On a vacuum oven whose chamber is heated through its walls, this part holds a temperature probe in close thermal contact with an aluminium heat spreader, 3 mm thick and 50 mm wide. An M6 stud on the wall passes through a 10 mm slot in the spreader, which runs on from the stud toward the door; the stud stands 22 mm proud, of which washer, disc spring and nut take 7.6 mm, and the spring presses with 600 N. Measured from the stud, a rib stands 41 mm ahead, the spreader ends 29 mm behind and the chamber 39 mm behind; the probe, a sheath 6 mm across and 50 mm long with a 3 mm neck for its lead, goes in and out from the rear, parallel to the wall, and must not creep out at up to 300 °C in glass wool, in 1,800 pieces a year.

The probe must follow the spreader's temperature, so the pocket is a solid block of 6061 aluminium, which conducts well and grows at the same rate as the spreader. It is sawn from 30 x 10 mm bar, 60 mm long, then drilled and tapped; nothing in it needs milling.

The 50 mm probe is too long to end short of the stud, so its bore runs past it, 9 mm off centre. That leaves 2.6 mm of metal between the bore and the 6.6 mm stud hole, and 1.9 mm above and below. A bore of 6.2 mm lets the sheath slide with 0.1 mm all round.

An M5 thread beside the mouth takes a flanged screw. Its 11.8 mm flange, 8 mm from the probe's axis, overlaps the sheath by 0.9 mm and clears the neck by 0.6 mm, so the probe is kept in and its lead is not pinched. The flange also reaches 0.9 mm below the block, so the block overhangs the spreader's end by 1 mm to let it pass.

Less the slot and the overhang, about 1,430 mm² touches the spreader: 600/1,430 = 0.4 MPa, which soft aluminium bears easily.

CAD program (OpenSCAD, mm):

```openscad
/* Sensor pocket. A disc spring on a stud of the wall keeps it pressed on the spreader, and the spreader on the wall.
   The probe slides into its bore from the rear, and the flange of a screw keeps it there. */

$fn = 96;

eps = 0.01;
CLEAR_M6 = 6.6;
PITCH_M5 = 0.8;
PROBE_D = 6;
PROBE_L = 50;
PROBE_PLAY = 0.2;
PROBE_OFFSET = 9;
POCKET_L = 60;
POCKET_W = 30;
POCKET_T = 10;
POCKET_SCREW_M = 5;
POCKET_SCREW_OFFSET = 1;
POCKET_TAPPED = 12;
POCKET_DRILLED = 15;
POCKET_MOUTH = [-POCKET_L / 2, -PROBE_OFFSET, POCKET_T / 2];
POCKET_SCREW_AT = [-POCKET_L / 2, -POCKET_SCREW_OFFSET, POCKET_T / 2];


// A place on the rear face whose z axis points along -x.
module seat(point) {
    translate(point) rotate([0, -90, 0]) children();
}

module bore(d, z0, z1) {
    translate([0, 0, z0]) cylinder(d = d, h = z1 - z0);
}

// Drilled from z = 0 downward; the drill's point lies beyond the depth.
module blind_hole(d, depth) {
    rotate_extrude()
        polygon([[0, eps], [d / 2, eps], [d / 2, -depth], [0, -depth - 0.3 * d]]);
}

difference() {
    translate([-POCKET_L / 2, -POCKET_W / 2, 0])
        cube([POCKET_L, POCKET_W, POCKET_T]);
    bore(CLEAR_M6, -eps, POCKET_T + eps);
    seat(POCKET_MOUTH)
        blind_hole(PROBE_D + PROBE_PLAY, PROBE_L);
    seat(POCKET_SCREW_AT) {
        blind_hole(POCKET_SCREW_M - PITCH_M5, POCKET_DRILLED);
        bore(POCKET_SCREW_M, -POCKET_TAPPED, eps);
    }
}
```
